The arm carries one rear motor of a 1.8 kg quadcopter. The left one is described, in mm from the frame's centre, x forward, y left; the right one is its mirror image.
- Motor at (-93, 130): four M3 on a 19 circle; a 5.4 mm screw head stands 0.4 proud of its base.
- The root is clamped between two plates 8 apart, the upper one ending at y = 35.5, by an M3 screw at (-6.5, 29). A 3 mm pin at (6.5, 12) locates it.
- A wedge pushes rearward on a face at x = 12, from the centre line out to y = 10.5.
- A cross-brace ends at (-69.5, 84.5) in a dovetail 7.5 long, 4.6 wide at the neck and 6.4 at the tip.
- A latch fills the space behind a line from (6, 0) to (-8, 16.5).
- Thrust 23 N upward; the motor may move 1 mm.
- Leads and cloth tape are wound round the arm.
- 600 a year. We can't cut carbon laminate.

Stiffness for the least mass is the problem, with carbon ruled out. The arm is routed from 8 mm 7075-T6 plate, which fills the gap between the clamping plates. It is 12 mm wide at the neck and grows to 16 mm at the root.

Ten cross bores of 5.5 mm run through the neutral axis, where bending stress is lowest. They save about 9 g and disappear under the tape. The bored arm bends roughly 23 × 124³ / (3 × 71,700 × 403) = 0.5 mm. At the innermost bore the stress is only 24 MPa.

There are no bores beside the dovetail, where the brace pulls. Its socket has 0.1 mm of play a side and corners of 1.6 mm radius, which a 3 mm cutter can follow.

A 12 mm hole clears the motor's shaft screw. The arm is flat and alike on both faces, so one part turned over serves left and right.

On sharp edges the leads wound over the arm could chafe through to the metal and stop the motor in flight. So the whole outline is rounded by 0.5 mm on both faces, since the leads also cross the flare to the motor's pad, and the bores' mouths are broken by 0.2 mm. The rounding cutter's tip may be 3 mm at most, to follow the dovetail. The wedge and the dovetail still bear on 7 of the 8 mm.

The part in FreeCAD (millimetres):

```python
"""Rear arm, the left one. The origin is the motor's centre, on the arm's lower face; X runs outward along the arm, 130.5 degrees from the craft's forward axis."""

import FreeCAD as App
import Part
from FreeCAD import Vector
from math import cos, radians, sin, tan

ARM_T = 8
M3_CLEAR = 3.2
REAR = (-93, 130, 130.5)
NECK_HALF = 6
ROOT_HALF = 8
MOTOR_PCD, SHAFT_RELIEF_D = 19, 12
BORE_D, BORE_PITCH, BORE_START = 5.5, 7, -31  # cross bores along the neutral axis, under the tape
FRONT_BORES = [BORE_START - k * BORE_PITCH for k in range(13)]
REAR_BORES = FRONT_BORES[:1] + FRONT_BORES[4:]  # none beside the brace's dovetail
ROOT_GAP = 0.1  # between a root and the centre line
BRACE_X = -69.5
BRACE_END = 84.5
KNUCKLE_NECK, KNUCKLE_TIP, KNUCKLE_L, KNUCKLE_PLAY = 1.9, 3.6, 7.5, 0.1
LOCK_X = 20
LOCK_L = 16
REAR_ROOT_SCREW = (-6.5, 29)
REAR_PIN = (6.5, 12)
EDGE_R, MOUTH_BREAK = 0.5, 0.2  # the motor's leads are wound over the edges and the bores' mouths


def polar(r, angle):
    return r * cos(radians(angle)), r * sin(radians(angle))


def outline(corners):
    """A face through corners (x, y, radius)."""
    points = [Vector(x, y, 0) for x, y, r in corners]
    arcs = []
    for i, p in enumerate(points):
        r = corners[i][2]
        back = (points[i - 1] - p).normalize()
        ahead = (points[(i + 1) % len(points)] - p).normalize()
        half = back.getAngle(ahead) / 2
        setback = r / tan(half)
        middle = p + (back + ahead).normalize() * (r / sin(half) - r)
        arcs.append((p + back * setback, middle, p + ahead * setback))
    edges = []
    for i, arc in enumerate(arcs):
        edges.append(Part.Arc(*arc).toShape())
        edges.append(Part.LineSegment(arc[2], arcs[(i + 1) % len(arcs)][0]).toShape())
    return Part.Face(Part.Wire(edges))


def on_arm(arm, x, y, *radius):
    """A place of the craft in the left arm's own coordinates."""
    c, s = polar(1, arm[2])
    return (x - arm[0]) * c + (y - arm[1]) * s, (y - arm[1]) * c - (x - arm[0]) * s, *radius


def hole(x, y, d):
    return Part.makeCylinder(d / 2, ARM_T + 2, Vector(x, y, -1))


def cross_bore(u):
    length = 3 * ROOT_HALF
    return Part.makeCylinder(BORE_D / 2, length, Vector(u, -length / 2, ARM_T / 2), Vector(0, 1, 0))


def bore_mouth(u, a, b):
    """A 90 degree countersink where a cross bore meets the flank that runs from corner a to corner b, centred on the flank."""
    v = a[1] + (b[1] - a[1]) * (u - a[0]) / (b[0] - a[0])
    side = v / abs(v)
    r = BORE_D / 2 + MOUTH_BREAK
    return Part.makeCone(r - 1, r + 1, 2, Vector(u, v - side, ARM_T / 2), Vector(0, side, 0))


MOTOR_HOLES = [polar(MOTOR_PCD / 2, 45 + 90 * k) for k in range(4)]
PAD = [(-24, NECK_HALF, 20), (-8.5, 15, 7), (0, 11.4, 5), (13.4, 15.4, 7), (17.4, 0, 22)]
PAD_CORNERS = PAD + [(u, -v, r) for u, v, r in reversed(PAD[:-1])]


def knuckle(play):
    """The dovetail on the left end of the brace, from its front side round to its back."""
    half = [(KNUCKLE_NECK + play, BRACE_END, 1.6), (KNUCKLE_TIP + play, BRACE_END + KNUCKLE_L + play, 1.6)]
    return [(BRACE_X + x, y, r) for x, y, r in half] + [(BRACE_X - x, y, r) for x, y, r in reversed(half)]


def make_rear_arm():
    root = [(LOCK_X - LOCK_L / 2, 19.8, 4), (LOCK_X - LOCK_L / 2, ROOT_GAP, 1), (6.7, ROOT_GAP, 3)]
    gusset = [(-62.6, BRACE_END, 1.6), *knuckle(KNUCKLE_PLAY), (-75.5, BRACE_END, 1.5), (-75.5, 100.2, 4)]
    flanks = [(PAD_CORNERS[-1], on_arm(REAR, *root[0])), (on_arm(REAR, *gusset[0]), on_arm(REAR, *root[-1]))]
    face = outline(PAD_CORNERS + [on_arm(REAR, *c) for c in root + gusset])
    arm = face.extrude(Vector(0, 0, ARM_T))
    rims = [e for e in arm.Edges if abs(e.CenterOfMass.z - ARM_T / 2) > ARM_T / 4]
    arm = arm.makeFillet(EDGE_R, rims)  # the whole outline, on both faces
    screws = MOTOR_HOLES + [on_arm(REAR, *REAR_ROOT_SCREW), on_arm(REAR, *REAR_PIN)]
    arm = arm.cut([hole(x, y, M3_CLEAR) for x, y in screws])
    arm = arm.cut(hole(0, 0, SHAFT_RELIEF_D))
    arm = arm.cut([cross_bore(u) for u in REAR_BORES])
    return arm.cut([bore_mouth(u, a, b) for a, b in flanks for u in REAR_BORES])


result = make_rear_arm()
Part.show(result)
```
